An aircraft arm is locked in its spread position by a small sprung plunger, lifted by hand. Design the plunger. Heights are from the underside of the housing.

The housing has a 6.5 mm chamber from 0 to 10 mm, then a 3.2 mm hole out through the top. A spring of 5.8 mm outside and 4.9 mm inside diameter pushes down from the chamber's roof; it is 7 mm long when fitted. Above the housing, a 6 mm crossbar tapped M3 is centred at 14.7 mm and rests on the housing when the latch is down.

The moving half passes below, its top at -0.3 mm, with a catch hole 4.5 mm wide and 3 mm deep. The hole's centre is 0.3 mm farther out along the arm than the plunger's, so that the nose bears on its inner side only. A 3 mm lift must free it, and the travel must end there. The catch should take up play between the halves. A hard landing pushes sideways with 80 N. The latch is greased and used outdoors; 400 a year.

Turned from 303 stainless, which needs no coating outdoors and cuts cleanly at this size, the plunger is 20 mm long with four steps.

The nose reaches 2.8 mm below the housing, so it sits 2.5 mm deep in the catch. A 3 mm lift clears the moving half by 0.5 mm. The nose tapers at 5 degrees from 4 mm, which wedges out the play and is shallow enough for friction to help hold it against side load. At its thin end, 3.6 mm, 80 N make only 8 MPa in shear. A 0.6 mm bevel helps it up and into the hole.

Above it, a 6.46 mm piston, 3 mm long, guides the plunger in the chamber and carries the spring. The 4 mm shank inside the spring ends 3 mm below the chamber's roof, so its shoulder stops the lift before the spring is crushed. The 3 mm stem is threaded over its last 7 mm for the crossbar, which sets how deep the nose sits. This thread starts at 10.2 mm, 1.5 mm below the underside of the resting crossbar, which leaves room for its run-out. A 5 mm thread would start 0.5 mm above that underside, and the bar couldn't be screwed down to its place.

CAD program (CadQuery, mm):

```python
"""Latch pin, nose down. Z = 0 lies 17.3 mm below the housing's underside (HOOD_UNDER)."""

import math
import cadquery as cq

M3 = 3
PIN_PLAY = 0.04
HOOD_UNDER = 17.3
LATCH_LIFT = 3
NOSE_D, NOSE_Z, NOSE_BEVEL, NOSE_TAPER = 4, 14.5, 0.6, 5  # the taper takes up the halves' tolerance and is self-locking
CHAMBER_D = 6.5
PISTON_L = 3
SHANK_D = 4
SPRING_L = 7
SPRING_Z = HOOD_UNDER + PISTON_L
CHAMBER_TOP = SPRING_Z + SPRING_L
BAR_Z = 32
STEM_THREAD = (BAR_Z - 4.5, BAR_Z + 2.5)  # starts below the crossbar, so that the bar can be screwed down to its place


def latch_pin_profile():
    piston, shoulder = (CHAMBER_D - PIN_PLAY) / 2, CHAMBER_TOP - LATCH_LIFT
    tip = NOSE_D / 2 - (HOOD_UNDER - NOSE_Z - NOSE_BEVEL) * math.tan(math.radians(NOSE_TAPER))
    return [(tip - NOSE_BEVEL, NOSE_Z), (tip, NOSE_Z + NOSE_BEVEL), (NOSE_D / 2, HOOD_UNDER), (piston, HOOD_UNDER), (piston, SPRING_Z - 0.3), (piston - 0.3, SPRING_Z), (SHANK_D / 2, SPRING_Z),
            (SHANK_D / 2, shoulder), (M3 / 2, shoulder), (M3 / 2, STEM_THREAD[1] - 0.4), (M3 / 2 - 0.4, STEM_THREAD[1])]


profile = latch_pin_profile()

result = (
    cq.Workplane("XZ")
    .polyline([(0, profile[0][1]), *profile, (0, profile[-1][1])])
    .close()
    .revolve(360, (0, 0, 0), (0, 1, 0))
)
```
